A laboratory cabinet of 250 kg stands on four levelling feet, and this part carries the load from each foot plate up to the base frame. Measured from the bench on the foot's axis, the plate's top lies at 70 mm and is 40 mm wide by 54 mm deep. The frame rail's flat underside lies at 168 mm; the rail is 40 mm wide with 6 mm corner radii, and its centre is 23.5 mm outboard of the axis. Both neighbours are mild steel and can be welded. The foot's M12 stud may rise 18 mm or more above the plate. A cross rail ends 20 mm inboard of the axis and reaches up to 76.5 mm. On an uneven bench two feet may carry everything, about 1,230 N each. The room is dry, and 160 are needed a year.

The stud decides the section: it comes up through the plate, so the part must be hollow. I take 40 × 40 × 4 mm square tube in S235, which welds to both neighbours, and saw it square to 98 mm, the distance from plate to rail. Its 32 mm bore clears the stud, and its 40 mm width just meets the cross rail.

The rail sits outboard and has rounded corners, so only 10.5 mm of the tube's width meets its flat underside, with the middle of that contact 14.75 mm from the foot's axis. About 200 mm² of the tube's wall bears there, so direct stress is 1,230 / 200 = 6 MPa. Bending adds about 1,230 × 14.75 / 5,800 = 3 MPa in the full tube. At the rail only that strip of wall can take it: the strip's centroid lies 16.5 mm from the foot's axis and its modulus is about 200 mm³, so if the joint had to hold the foot upright alone, bending there would reach 1,230 × 16.5 / 200, or about 100 MPa. Even with the direct stress that is under half of the 235 MPa at which S235 yields, so a plain length of tube without gussets or holes is enough. A saw stop sets the length for the whole batch.

The model, in CadQuery:

```python
"""Leg. The origin is the middle of the tube, on the foot's axis and 119 mm above the bench; z points up."""

import cadquery as cq

TUBE = 40
TUBE_WALL = 4
TUBE_R = 6
DECK_TOP, DECK = 220, 12
RAIL_TOP = DECK_TOP - DECK
FOOT_PLATE_Z = (58, 70)


def square_tube(length, side=TUBE):
    inside = side - 2 * TUBE_WALL
    outer = cq.Workplane("XY").box(side, side, length).edges("|Z").fillet(TUBE_R)
    bore = cq.Workplane("XY").box(inside, inside, length).edges("|Z").fillet(TUBE_R - TUBE_WALL)
    return outer.cut(bore)


def make_leg():
    return square_tube(RAIL_TOP - TUBE - FOOT_PLATE_Z[1])


result = make_leg()
```
